The lid closes a drone's battery pack for good, so that no owner reaches the pouch cell; the ABS case below it is 30.4 x 81.7 mm with 1 mm walls and a 0.3 mm chamfer inside its rim. From the rim's plane, the cell's top lies 0.2 mm up and may swell by 1.5 mm, the roof of the drone's bay is 3.3 mm up, and the charging board's upper face is 1.6 mm down at the front, behind it a partition 16.5 mm from the front end, which ends 0.4 mm under the rim. On that board stand a USB-C socket, 8.94 x 3.26 mm, facing left 8 mm behind the front end, and a power socket, 10.16 x 2.54 mm, in the middle of the front; the charger gives off 0.3 W, plugs push on the board, and 100,000 packs are made a year.

Closing for good, with no room for screws, points to ultrasonic welding, and ABS welds to the ABS case. The melt from the rim fills the case's chamfer as a 0.3 mm bead. A lid moulded with a plain rim, or with this bead already on it, would meet the case over the full 0.7 mm that the chamfer leaves of the case's rim, and have no ridge to melt first. So an energy director runs round the lid's rim in the middle of those 0.7 mm, broken only by the sockets' openings: 0.5 mm wide at its root and 0.3 mm high to a tip of 0.08 mm. The program draws the lid as moulded, with this ridge whole, at the height where the weld leaves it.

The lid is 3.1 mm high with a 1 mm roof. That leaves 0.2 mm to the bay and 1.9 mm over the cell, enough for its swelling. Along both sides of the cell a lip reaches 1.2 mm into the case, 0.9 mm while the lid still stands on its ridge, and centres the lid sideways before the weld.

Both sockets cross the rim's plane, so the lid has the upper part of each opening: 9.44 x 3.66 mm overall for USB-C, and 10.8 mm wide for the power socket. Three 1.4 mm pins end 0.1 mm over the charging board and keep it down when a plug pushes. A rib continues the case's partition between cell and charger, and seven slots of 4.6 x 1.2 mm let the charger's heat out.

The model, in CadQuery:

```python
"""Battery lid as moulded, in the drone's coordinates and at its height after the weld: the case's rim lies at z = 31.2, the pack's front end at y = 33.1, and left is -x."""

import math
import cadquery as cq

THIN = 1.0  # walls of lid and case
DRAFT = 0.6  # degrees on ribs and bosses
PLAY = 0.2  # between mouldings that move on each other
JOINT_Z = 20.6  # floor of the battery bay
DECK_Z = 34.5  # roof of the battery bay
TAIL_Y = -48.7
BULKHEAD_Y = 33.3  # front of the battery bay
BAY_HALF = 15.45
PACK_Z, PACK_SPLIT, PACK_TOP = JOINT_Z + 0.1, 31.2, DECK_Z - PLAY
PACK_HALF, PACK_REAR, PACK_FRONT = BAY_HALF - 0.25, TAIL_Y + 0.1, BULKHEAD_Y - PLAY
PACK_CHAMFER = 1
CELL = (25, 62, 9)
CELL_Y = -16
CELL_ROOM = 0.6  # at its sides and ends
PARTITION_Y = CELL_Y + CELL[1] / 2 + CELL_ROOM
DIRECTOR_WIDE, DIRECTOR_HIGH, FLASH = 0.5, 0.3, 0.3  # the ridge on the lid's rim that melts in the weld, and the chamfer on the case that takes the melt
CHARGE_Y = 25.1
CHARGE_Z = 28.6
PIN_PITCH = 2.54
USB_MOUTH = (8.94, 3.26)  # shell of a USB-C receptacle
BOARD = 1.0
PIN_Z = CHARGE_Z + BOARD + PIN_PITCH / 2


def lean(height, angle=DRAFT):
    return abs(height) * math.tan(math.radians(angle))


def plan(outline, z, by):
    """The face of an oblong (x0, x1, y0, y1, corner radius) at a level, moved inward."""
    x0, x1, y0, y1, radius = outline
    face = cq.Sketch().rect(x1 - x0 - 2 * by, y1 - y0 - 2 * by)
    if radius:
        face = face.vertices().fillet(max(radius - by, 0.3))
    return face.moved(cq.Location(((x0 + x1) / 2, (y0 + y1) / 2, z)))


def drafted(outline, *levels):
    """Feature: an outline raised through levels (z, inset)."""
    return cq.Workplane("XY").placeSketch(*[plan(outline, z, by) for z, by in levels]).loft(ruled=True)


def rib(outline, root, tip):
    """Feature: a rib with the usual draft, which has its size at the tip."""
    return drafted(outline, (root, -lean(tip - root)), (tip, 0))


def bosses(places, d, root, tip):
    return cq.Workplane("XY", origin=(0, 0, tip)).pushPoints(places).circle(d / 2).extrude(root - tip, taper=-DRAFT)


PACK = (-PACK_HALF, PACK_HALF, PACK_REAR, PACK_FRONT, 1.5)


def pack_ports():
    """Openings on the pack's seam for the USB-C socket and the power socket."""
    usb = (
        cq.Workplane("YZ", origin=(-PACK_HALF - 1, CHARGE_Y, PACK_SPLIT))
        .slot2D(USB_MOUTH[0] + 0.5, USB_MOUTH[1] + 0.4)
        .extrude(3.2)
    )
    power = cq.Workplane("XY").box(4 * PIN_PITCH + 0.6, 3.2, PIN_PITCH + 0.3).translate((0, PACK_FRONT - 0.6, PIN_Z))
    return usb.union(power)


def pack_half(depth):
    """Upper half of the pack as a solid, depth under its outside."""
    side = depth + lean(PACK_TOP - PACK_SPLIT)
    y, z = PACK_FRONT - 0.42 * depth - PACK_CHAMFER - 0.2, PACK_TOP - depth
    chamfer = (
        cq.Workplane("YZ")
        .polyline([(y - 0.6 * depth, z), (y + 2, z), (y + 2, z - 0.7 * (2 + 0.6 * depth))])
        .close()
        .extrude(PACK_HALF + 1, both=True)
    )
    return drafted(PACK, (PACK_SPLIT - 0.3 * bool(depth), depth), (z - 0.4, side), (z, side + 0.4)).cut(chamfer)


def rim_ring(outer, inner, deep):
    """A ring under the pack's seam between two insets, each given at the seam and at its depth."""
    outside, inside = [drafted(PACK, (PACK_SPLIT, top), (PACK_SPLIT - deep, foot)) for top, foot in (outer, inner)]
    return outside.cut(inside)


def energy_director():
    """The ridge that melts, in the middle of what the chamfer leaves of the case's rim."""
    middle = (THIN - FLASH) / 2
    return rim_ring((middle - DIRECTOR_WIDE / 2, middle - 0.04), (middle + DIRECTOR_WIDE / 2, middle + 0.04), DIRECTOR_HIGH)


ridge = energy_director()

lip = (
    drafted(PACK, (PACK_TOP - 0.6, THIN - 0.3), (PACK_SPLIT, THIN - 0.3))
    .union(drafted(PACK, (PACK_SPLIT, THIN + 0.08), (PACK_SPLIT - 0.9, THIN + 0.1), (PACK_SPLIT - 1.2, THIN + 0.3)))
    .cut(drafted(PACK, (PACK_TOP, THIN + 1.06), (PACK_SPLIT - 2, THIN + 1)))
    .intersect(drafted((-20, 20, PACK_REAR + 4, PARTITION_Y - 0.3, 0), (PACK_Z, 0), (PACK_TOP, 0)))
)

vents = (
    cq.Workplane("XY", origin=(0, PARTITION_Y + 4.2, PACK_TOP))
    .rarray(2.4, 1, 7, 1)
    .slot2D(4.6, 1.2, 90)
    .extrude(-THIN)
)

lid = (
    pack_half(0)
    .cut(pack_half(THIN))
    .union(ridge)
    .cut(pack_ports())
    .union(lip)
    .union(rib((-12.2, 12.2, PARTITION_Y, PARTITION_Y + THIN, 0), PACK_TOP - 0.5, PACK_SPLIT - FLASH + 0.1))
    .union(bosses([(12.3, CHARGE_Y - 5.3), (12.3, CHARGE_Y + 4.6), (-9.5, CHARGE_Y - 5.9)], 1.4, PACK_TOP - 0.5, CHARGE_Z + BOARD + 0.1))  # these keep the board on its ledges, clear of the weld
    .cut(vents)
)

result = lid
```
